- Purpose: the first gear of a toy robot's gearmotor. It drives a nylon crown gear of 27 teeth, module 0.5, at 3:1.
- Datum: the motor can's front face, on the shaft's axis.
- Shaft: steel, 2 mm, knurled, ending at 7 mm. The motor's bearing boss reaches 1.6 mm.
- The crown gear's axis crosses the shaft's at right angles, at 12.3 mm. Its teeth lie from 4.6 to 5.7 mm, with tips 1.95 mm and roots 2.95 mm from the shaft's axis.
- On the other side, a gear passes 3.3 mm from the shaft's axis.
- Speed: 12,000 rpm, both ways. Torque: 0.0038 N m with the motor stalled.
- Greased, in a closed case.
- 20,000 a year.

A ratio of 3:1 to 27 teeth asks for 9. So few teeth are thin at the root, so the profile is shifted outward by 0.3 of the module. The tip radius of 2.8 mm leaves 0.15 mm to the crown gear's roots and 0.5 mm to the gear on the other side.

The pinion is 5 mm long and sits from 2 to 7 mm. That keeps it 0.4 mm off the motor's boss, covers the crown's teeth and uses the shaft to its end.

Acetal runs well against nylon at this speed. The 1.94 mm bore is pressed onto the 2 mm knurled shaft, and a small funnel starts it. About 0.8 mm of plastic is left between bore and tooth root.

Stalled, the teeth carry 0.0038 / 0.00225 = 1.7 N over 1.1 mm of width, or about 10 MPa. Moulding gives teeth and bore in one shot, and the gate sits on the free end, where nothing rubs.

The model, in CadQuery:

```python
"""Motor pinion. z = 0 is its end toward the motor, 2 mm from the can's front face; z points to the shaft's free end."""

import math
import cadquery as cq

LEAD_IN = 0.3
FINE_MODULE = 0.5
MOTOR_TEETH = 9
SHIFT = 0.3
FINE_BACKLASH = 0.05
MOTOR_PINION_TIP = 2.8
MOTOR_PINION_L = 5
PIN_D = 2


def polar(radius, degrees):
    return radius * math.cos(math.radians(degrees)), radius * math.sin(math.radians(degrees))


def funnel(diameter, mouth, into):
    """The lead-in of a hole whose mouth lies at z = mouth; into is 1 or -1."""
    end = mouth + 2 * into * LEAD_IN
    return (
        cq.Workplane("XZ")
        .polyline([(0, mouth), (diameter / 2 + LEAD_IN, mouth), (diameter / 2 - LEAD_IN, end), (0, end)])
        .close()
        .revolve(360, (0, 0, 0), (0, 1, 0))
    )


def gear_outline(module, teeth, shift=0, backlash=0, tip=None, phase=0, dedendum=1.25):
    """20 degree involute teeth; the first one points `phase` degrees from x."""
    pitch, angle = module * teeth / 2, math.radians(20)
    base, root, tip = pitch * math.cos(angle), pitch - module * (dedendum - shift), tip or pitch + module * (1 + shift)
    involute = lambda a: math.tan(a) - a
    half = lambda r: math.degrees((math.pi / 2 + 2 * shift * math.tan(angle) - backlash / module) / teeth + involute(angle) - involute(math.acos(min(base / r, 1))))
    flank = (2 * base + tip) / 3
    outline = cq.Workplane("XY").moveTo(*polar(root, phase - half(base)))
    for k in range(teeth):
        middle = phase + 360 * k / teeth
        if k > 0:
            outline = outline.lineTo(*polar(root, middle - half(base)))
        outline = (
            outline.lineTo(*polar(base, middle - half(base)))
            .threePointArc(polar(flank, middle - half(flank)), polar(tip, middle - half(tip)))
            .lineTo(*polar(tip, middle + half(tip)))
            .threePointArc(polar(flank, middle + half(flank)), polar(base, middle + half(base)))
            .lineTo(*polar(root, middle + half(base)))
        )
    return outline.close()


pinion = (
    gear_outline(FINE_MODULE, MOTOR_TEETH, SHIFT, FINE_BACKLASH, MOTOR_PINION_TIP, 90 + 180 / MOTOR_TEETH)
    .extrude(MOTOR_PINION_L)
    .cut(cq.Workplane("XY").circle(PIN_D / 2 - 0.03).extrude(MOTOR_PINION_L))
    .cut(funnel(PIN_D - 0.2, 0, 1))
)

result = pinion
```
